This axle carries and drives one rail wheel of a travelling portal; all places are measured from the wheel's middle. The wheel's hub has a 65 mm bore, is 96 mm wide and takes an 18 × 11 × 80 key; two roller bearings, 60 mm bore and 34 mm wide, have their inner faces 69 mm either side, and a loose ring of 65.2 mm bore fills the space between hub and outer bearing. Outboard follow a lip seal for a 50 mm shaft at 122 to 130 mm, and a gearmotor's hollow shaft, 40 mm bore, from 172 to 348 mm with a 12 × 8 × 80 key, which must be held on endwise; the wheel carries 14 kN running and 28 kN in a buffer stop, the motor gives 260 N m, 520 at its peak, and 40 are needed a year.

Every neighbour slides on from an end, so the diameters step down outward: 65, 60, 50 and 40 mm. One 72 mm collar inboard of the wheel stops the hub on one face and the inner bearing on the other. The loose ring does that job on the outer side, where a solid collar would block the wheel.

It is turned from 42CrMo4, with the seats ground. The wheel seat is 0.09 mm over its bore for a press fit, and the bearing seats are 0.02 over.

In a buffer stop the middle bends with 28 kN × 172 mm / 4 = 1,204 N m, about 45 MPa at 65 mm. Peak torque puts about 41 MPa of shear in the 40 mm end. Both leave room for the keyways.

The 40 mm end stops at 345 mm, 3 mm inside the hollow shaft. A washer on the M12 end thread therefore clamps the gearmotor against the shoulder at 172 mm.

CAD program (CadQuery, mm):

```python
"""Drive axle."""

import cadquery as cq

PITCH = {5: 0.8, 6: 1, 8: 1.25, 10: 1.5, 12: 1.75, 14: 2, 16: 2, 18: 1, 20: 2.5}  # M18 is a fine thread
HUB_W = 96
WHEEL_BORE = 65
BEARING_BORE = 60
BEARING_AT = 69
AXLE_HALF = 105
SEAL_D = 50
DRIVE_D = 40
WHEEL_KEY, DRIVE_KEY = (18, 11, 80, 7), (12, 8, 80, 5)  # DIN 6885 A: width, height, length, depth in the shaft
GEARBOX_AT = 175
GEARBOX_W = 170
SLEEVE_PROUD = 3  # the hollow shaft, on each side of its gearbox
DRIVE_SHOULDER, DRIVE_END, DRIVE_KEY_AT = GEARBOX_AT - SLEEVE_PROUD, GEARBOX_AT + GEARBOX_W, GEARBOX_AT + GEARBOX_W / 2


def tap_blind(m, depth):
    """Blind threads, the tap drill three pitches deeper."""
    core, deep = round(m - PITCH[m], 1), depth + 3 * PITCH[m]
    return (
        cq.Workplane("XZ")
        .polyline([(0, 0), (m / 2, 0), (m / 2, -depth), (core / 2, -depth), (core / 2, -deep), (0, -deep - 0.3 * core)])
        .close()
        .revolve(360, (0, 0), (0, 1))
    )


def turned(outside):
    """A round piece from its outer profile, (diameter, z) with z rising."""
    profile = [(0, outside[0][1]), *outside, (0, outside[-1][1])]
    return cq.Workplane("XZ").polyline([(d / 2, z) for d, z in profile]).close().revolve(360, (0, 0), (0, 1))


def make_key(size):
    """It lies along Z and stands on x = 0."""
    return cq.Workplane("YZ").slot2D(size[2], size[0], 90).extrude(size[1])


JOURNAL, WHEEL_SEAT, COLLAR_D = BEARING_BORE + 0.02, WHEEL_BORE + 0.09, 72  # ground to k6 and u6
AXLE_MIDDLE = [(JOURNAL - 2, -AXLE_HALF), (JOURNAL, 1 - AXLE_HALF), (JOURNAL, -BEARING_AT), (COLLAR_D, -BEARING_AT), (COLLAR_D, -HUB_W / 2),
               (WHEEL_SEAT, -HUB_W / 2), (WHEEL_SEAT, BEARING_AT - 2), (WHEEL_SEAT - 1, BEARING_AT), (JOURNAL, BEARING_AT), (JOURNAL, AXLE_HALF - 1), (JOURNAL - 2, AXLE_HALF)]
AXLE_DRIVEN = AXLE_MIDDLE + [(SEAL_D, AXLE_HALF), (SEAL_D, DRIVE_SHOULDER - 2), (SEAL_D - 1.5, DRIVE_SHOULDER), (DRIVE_D - 0.02, DRIVE_SHOULDER),
                             (DRIVE_D - 0.02, DRIVE_END - 1), (DRIVE_D - 2, DRIVE_END)]
KEY_SEATS = [(WHEEL_KEY, WHEEL_BORE / 2 - WHEEL_KEY[3], 0), (DRIVE_KEY, DRIVE_D / 2 - DRIVE_KEY[3], DRIVE_KEY_AT)]  # key, x of its floor, z

axle = turned(AXLE_DRIVEN)
for key, floor, z in KEY_SEATS:
    axle = axle.cut(make_key(key).translate((floor, 0, z)))
axle = axle.cut(tap_blind(12, 24).translate((0, 0, DRIVE_END)))

result = axle
```
